The pod of a cargo drone hangs on a 55 mm aluminium tube, the wing's main spar, by two upright keel plates 4 mm thick that stand square to it. The tube passes through each plate with 0.15 mm of clearance all round, so the plate alone can't stop the pod from pitching about the spar. We need a piece that locks each plate to the tube against turning, for up to 260 N m at 3.8 g. The plate is solid for 50 mm around the spar's axis, except that it ends 40 mm ahead of it; its outboard side is free. The spar must not be drilled here, since this is where it bends most. Yearly need: 120.

With no hole allowed in the spar, glue has to pass the torque, and it needs length along the tube. A collar 14 mm thick gives π × 55 × 14 = 2,420 mm² of bond. At 27.5 mm radius, 260 N m is then 3.9 MPa in shear, modest for structural epoxy. The bore is 55.3, which leaves a glue line of 0.15.

To the plate it is screwed as well as glued. Four M5 threads sit at ±26 and ±24 from the axis, 35.4 mm out, so each screw would take 1,840 N if the glue there did nothing. The outline is 66 × 62 with 7 mm corners, which keeps metal around the threads and stays on the solid part of the plate.

It is milled from 6061-T6 plate in one setting, then tapped in a jig so that the holes match the keel.

The model, in build123d:

```python
"""Keel collar. Bonded on the main spar and screwed to a keel plate, it passes torque between them. x points forward, y up and z along the spar, whose axis lies at y = 8.
With lock set, the program draws a variant with a lug and a hole for a lock screw, which is not used here."""

from build123d import *

SIDES = (-1, 1)  # the two sides of the spar's axis, along x or y
PLAY = 0.3  # of the spar in the bore, on the diameter
SPAR_D = 55
SPAR_Z = 8
COLLAR, COLLAR_T, COLLAR_SCREWS, COLLAR_TOP, LOCK_HOLE = (66, 62), 14, (26, 24), 48, 6.4
CUT = Mode.SUBTRACT
COLLAR_FOOT = SPAR_Z - COLLAR[1] / 2
COLLAR_HOLES = [(s * COLLAR_SCREWS[0], SPAR_Z + t * COLLAR_SCREWS[1]) for s in SIDES for t in SIDES]


def plate(thick):
    """The plane of a flat piece that lies evenly about z = 0."""
    return Plane.XY.offset(-thick / 2)


def holes(d, *places):
    with Locations(*places):
        Circle(d / 2, mode=CUT)


def slots(width, depth, *places, radius=0, mode=CUT):
    with Locations(*places):
        RectangleRounded(width, depth, radius, mode=mode) if radius else Rectangle(width, depth, mode=mode)


def bore(start, way, d, depth):
    """Drills from start along way."""
    with BuildSketch(Plane(start, z_dir=way)) as mouth:
        Circle(d / 2)
    extrude(mouth.sketch, depth, mode=CUT)


def collar_outline(lock):
    with BuildSketch() as outline:
        slots(*COLLAR, (0, SPAR_Z), radius=7, mode=Mode.ADD)
        if lock:
            slots(24, 2 * (COLLAR_TOP - SPAR_Z) - 20, (0, SPAR_Z + 10), radius=2, mode=Mode.ADD)
            fillet([v for v in outline.vertices() if abs(v.X) < 13 and abs(v.Y - COLLAR_FOOT - COLLAR[1]) < 0.01], 5.5)
        holes(SPAR_D + PLAY, (0, SPAR_Z))
    return outline.sketch


lock = False

with BuildPart() as collar:
    with BuildSketch(plate(COLLAR_T)):
        add(collar_outline(lock))
        holes(5, *COLLAR_HOLES)  # M5
    extrude(amount=COLLAR_T)
    if lock:
        bore((0, COLLAR_FOOT, 0), (0, 1, 0), LOCK_HOLE, SPAR_Z - COLLAR_FOOT)
        bore((0, COLLAR_TOP, 0), (0, -1, 0), 6, COLLAR_TOP - SPAR_Z)  # M6

result = collar.part
```
